A motor's terminal box needs a seal under its lid. The box's rim is 111 mm square with 8.5 mm corner radii and is 4 mm wide along the sides. The lid's rim has the same outline and is 4.5 mm wide.

Four M5 screws go through the joint on a 94 mm square about the same centre. Round each screw both faces widen into a post, which reaches at least 5 mm from the screw's axis toward the box's middle. The screws pull the two faces to 1.55 mm apart.

Water from a hose and splashes of cutting oil or emulsion must stay out, to IP55, also where they creep in along a screw. Electricians take the lid off to connect the supply and put it back with the same seal. We need 3,000 a year.

Both faces are flat, so a flat frame does the job, and a rule die cuts it from sheet without a mould. NBR stands up to cutting oil.

The sheet is 2 mm thick. Closed to 1.55 mm it is squeezed by 0.45 / 2 = 22.5%, which lets it follow small unevenness in the two rims.

The outline matches the rims. Along the sides the frame is 6 mm wide, so it covers the full width of both rims and reaches at least 1.5 mm past their inner edges. If it lies a little off, only that little of their outer edge stays bare.

The corners need more care. The 5.2 mm screw holes reach 47 + 2.6 = 49.6 mm from the centre lines, and the window's edge is at 49.5 mm. A window with sharp corners would cut into the holes and let water along a screw pass inside. I round its corners to 22.5 mm, so at least 3.1 mm of rubber runs round the inner side of each screw, and more than 2 mm of it is clamped between the posts.

The part in OpenSCAD (millimetres):

```openscad
// Lid gasket.

$fn = 96;

BOX_W = 111;
BOX_SCREWS = 94;
GASKET_T = 2;

eps = 0.01;

function corners(w, h) = [for (c = [[1, 1], [-1, 1], [-1, -1], [1, -1]]) [c[0] * w / 2, c[1] * h / 2]];

LID_HOLES = corners(BOX_SCREWS, BOX_SCREWS);

module rounded_square(width, radius) {
    offset(r = radius)
        square(width - 2 * radius, center = true);
}

// outside and window are [width, corner radius]
module gasket(outside, window, holes = [], d = 0) {
    difference() {
        linear_extrude(GASKET_T)
            rounded_square(outside[0], outside[1]);
        translate([0, 0, -eps])
            linear_extrude(GASKET_T + 2 * eps)
                rounded_square(window[0], window[1]);
        for (at = holes)
            translate([at[0], at[1], -eps])
                cylinder(d = d, h = GASKET_T + 2 * eps);
    }
}

gasket([BOX_W, 8.5], [BOX_W - 12, 22.5], LID_HOLES, 5.2);
```
